- Every motor needs one, 100,000 a year, to carry an encoder's glass disc and a sensing magnet on the end of the shaft.
- Datum: the shaft's end face; distances run rearward.
- Shaft end: steel, 5.02 h5, 4.3 mm long, with an M2.5 thread on its axis. The bearing's inner ring ends at -4.5 mm.
- Disc: 24 mm outside, 12 mm bore, 1 mm thick, underside at 3.2 mm. It must move 0.2 mm each way for centring before it is bonded.
- Magnet: ring 10 x 5 x 3 mm, magnetised across, read from behind; its front face at 1.2 mm. The screw's head, 4.5 mm across, fits in its bore.
- A fixed dust wall with a 14.6 mm hole surrounds the hub from -1.4 to -0.2 mm.
- Motion: 6000 rpm, and about 0.025 N m to accelerate hub, disc and magnet at peak torque.
- Temperature: up to 90 °C.

The disc's seat must run square to the bore, so both are turned in one clamping. Aluminium 6061-T6 does not disturb the magnet's field and adds little inertia.

The bore is 5 H6 and goes on the shaft 0.007 to 0.020 mm tight. At 90 °C aluminium grows about 0.004 mm more than steel over this bore. The loosest fit then keeps 0.003 mm, which would hold roughly 0.3 N m between perfectly smooth faces. But pressing flattens the roughness of both faces, which at Ra 0.4 costs about 0.003 mm too, so the loosest fit can't be counted on to drive the hub when hot. A 1.2 mm web stops on the shaft's end and takes the screw, which must then carry the torque. Tightened to a clamp of at least 500 N, with friction of 0.1 at a mean radius of 1.9 mm, it holds 0.095 N m, nearly four times what is needed. The front end stays 0.5 mm off the bearing.

The body is 14 mm across and turns with 0.3 mm clearance in the dust wall. Its rear shoulder carries the disc on a ring 1 mm wide. The spigot above is 11.6 mm, which gives the disc its 0.2 mm each way. The magnet sits flush in a 10.2 mm pocket with 0.1 mm for glue, inside a 0.7 mm wall.

The part in CadQuery (millimetres):

```python
"""Disc hub. z runs rearward from the motor's mounting face, so the shaft's end face, the brief's datum, lies at z = 45.7."""

import cadquery as cq

LEAD_IN = 0.3
M25_CLEAR = 2.8
STUB_D = 5
SHAFT_END = 45.7
HUB_AT = 41.7
HUB_BODY_D = 14
HUB_WEB = 1.2
DISC_BORE = 12
DISC_AT = 48.9
GLUE_GAP = 0.1
DISC_SHIFT = 0.2  # how far the disc can be pushed each way, to centre its tracks
HUB_D = DISC_BORE - 2 * DISC_SHIFT
SENSE_MAGNET = (10, 5, 3)


def turned(profile):
    """A solid of revolution about z, from (radius, z) corners."""
    return cq.Workplane("XZ").polyline(profile).close().revolve(360, (0, 0), (0, 1))


HUB_FLOOR = SHAFT_END + HUB_WEB
HUB_END = HUB_FLOOR + SENSE_MAGNET[2]

pocket = SENSE_MAGNET[0] / 2 + GLUE_GAP
hub = turned([(STUB_D / 2 + LEAD_IN, HUB_AT), (HUB_BODY_D / 2, HUB_AT), (HUB_BODY_D / 2, DISC_AT), (HUB_D / 2, DISC_AT),
              (HUB_D / 2, HUB_END - LEAD_IN), (HUB_D / 2 - LEAD_IN, HUB_END), (pocket, HUB_END), (pocket, HUB_FLOOR),
              (M25_CLEAR / 2, HUB_FLOOR), (M25_CLEAR / 2, SHAFT_END), (STUB_D / 2, SHAFT_END), (STUB_D / 2, HUB_AT + LEAD_IN)])

result = hub
```
